A terminal block hangs by a fixed hook on the upper lip of a 35 mm rail. This sliding part locks the lower lip.

Datum: the front face of the rail's lips, and the rail's centre line. The lower lip's edge is 17.5 mm below the centre line, and the lip is 1 or 1.5 mm thick. Nothing may reach more than 5.5 mm behind the datum.

The housing can guide a slider up to 15.4 mm wide, between 3.3 and 6.4 mm in front of the datum, down to 24 mm below the centre. Behind the slider it is open over a width of 11.4 mm, from 17.45 mm below the centre downward. In front of the slider, a pocket of the same width reaches 11.45 mm in front of the datum and can stop an arm at 2.45 and 7.75 mm below the centre. The housing's lower corner slopes from 31.6 mm below the centre, at the slider, to 38.4 mm, 12.9 mm in front of the datum. A coil spring, 4.5 mm in diameter, stands 8.8 mm in front of the datum. It pushes the part upward from a point 4.7 mm below the centre, with 8.6 N at rest and 14.3 N after 3 mm of travel.

The part must give way when the block is swung on, hold 310 N pulling the block off, and let a flat screwdriver draw it down from below. It sits beside 1,000 V parts. Quantity: 100,000 a year.

PA6 V0 adds no metal beside the live parts. The spring supplies the return force, so the plastic need not flex. The shape is one profile moulded across its width, without slides: a 2.8 mm plate with wings 15 mm wide, and an 11 mm wide tooth, arm and tail.

At its upper stop, the tooth's tip stands 15.2 mm below the centre, 2.3 mm past the lip's edge. Drawing it 3 mm therefore frees a nominal rail with 0.7 mm to spare.

Three faces do the work. A lead-in of about 37° pushes the catch down as the block swings on. A square land 1.6 mm behind the datum holds a pull without being driven open. At its root, a wedge draws the 1 mm lip up to the floor.

A short arm at the top takes the spring. The tail has a 3.7 mm notch for the screwdriver, which levers on the housing. The tooth is cored to keep the walls even. Its strength at 310 N is to be tested.

The part in CadQuery (millimetres):

```python
"""Rail catch. Drawn where it rests in the housing. X runs from the block's front towards the rail, and the datum, where the
housing's floor meets the rail's lips, is at X = 76.2 (RAIL_FLOOR). Y runs up from the rail's centre line, Z across the width
from the middle. The tooth has a lead-in, a square land that holds a pull, and a wedge that draws
a thin rail lip onto the floor. A screwdriver in the tail's notch levers on the housing's corner."""

import cadquery as cq

DEPTH = 81.2
DRAFT = 0.5
CORNER = 0.3
CORE_CORNER = 0.6
PLAY = 0.2
RAIL_FLOOR = 76.2
RAIL_EDGE = 17.65
RAIL_SLOT = 1.6
LIP_BACK = RAIL_FLOOR + RAIL_SLOT
BACK = 70
CATCH_W = 11
WING_W = 15
CATCH_T = 2.8
CATCH_TOP = -2.5
CATCH_END = -37.4
TOOTH_TIP, TOOTH_LAND, WEDGE, CATCH_HEEL, CATCH_WALL = -15.2, 1, 1.1, -24.5, 2.2
SPRING_AT = 67.4
SPRING_D = 4.5
CATCH_BACK, SPRING_TOP = BACK + CATCH_T, CATCH_TOP - CATCH_WALL


def rect(x0, x1, y0, y1):
    return [(x0, y0), (x1, y0), (x1, y1), (x0, y1)]


def plan(points, r=CORNER):
    """An outline as a face with rounded corners; a third number on a point is its own radius."""
    sketch = cq.Sketch().polygon([point[:2] for point in points + points[:1]])
    for x, y, *radius in points:
        corner = cq.selectors.NearestToPointSelector((x, y, 0))
        sketch = sketch.vertices(corner).fillet(radius[0] if radius else r).reset()
    return sketch


def drafted(sketch, z0, z1):
    """A sketch raised from z0 to z1, narrowing by the draft."""
    return cq.Workplane("XY", origin=(0, 0, z0)).placeSketch(sketch).extrude(z1 - z0, taper=DRAFT)


arm, notch, tail = SPRING_AT - SPRING_D / 2, CATCH_END + CATCH_WALL, RAIL_FLOOR - PLAY
outline = [(arm, CATCH_TOP), (arm, SPRING_TOP), (BACK, SPRING_TOP, 0.2), (BACK, notch + 3.7), (tail - CATCH_WALL, notch + 3.7, 0.6),
           (tail - CATCH_WALL, notch, 0.6), (BACK, notch), (BACK, CATCH_END), (tail, CATCH_END, 2), (tail, notch + 5, 2),
           (CATCH_BACK, notch + 7.5, 1), (CATCH_BACK, CATCH_HEEL, 0.6), (tail, CATCH_HEEL, 2), (DEPTH, -20.5, 1), (DEPTH, PLAY - RAIL_EDGE),
           (LIP_BACK + 0.4, TOOTH_TIP, 0.2), (LIP_BACK, TOOTH_TIP, 0.2), (LIP_BACK, TOOTH_TIP - TOOTH_LAND, 0.6),
           (LIP_BACK - WEDGE, -RAIL_EDGE, 0.6), (CATCH_BACK, -RAIL_EDGE), (CATCH_BACK, CATCH_TOP)]
core = [(CATCH_BACK, -20), (78.2, -20), (75.3, -22.3), (CATCH_BACK, -22.3)]
catch = (
    drafted(plan(outline), 0, CATCH_W / 2)
    .union(drafted(plan(rect(BACK, CATCH_BACK, CATCH_HEEL, CATCH_TOP)), 0, WING_W / 2))
    .cut(drafted(plan(core, r=CORE_CORNER), CATCH_W / 2, 1))
    .mirror("XY", union=True)
)

result = catch
```
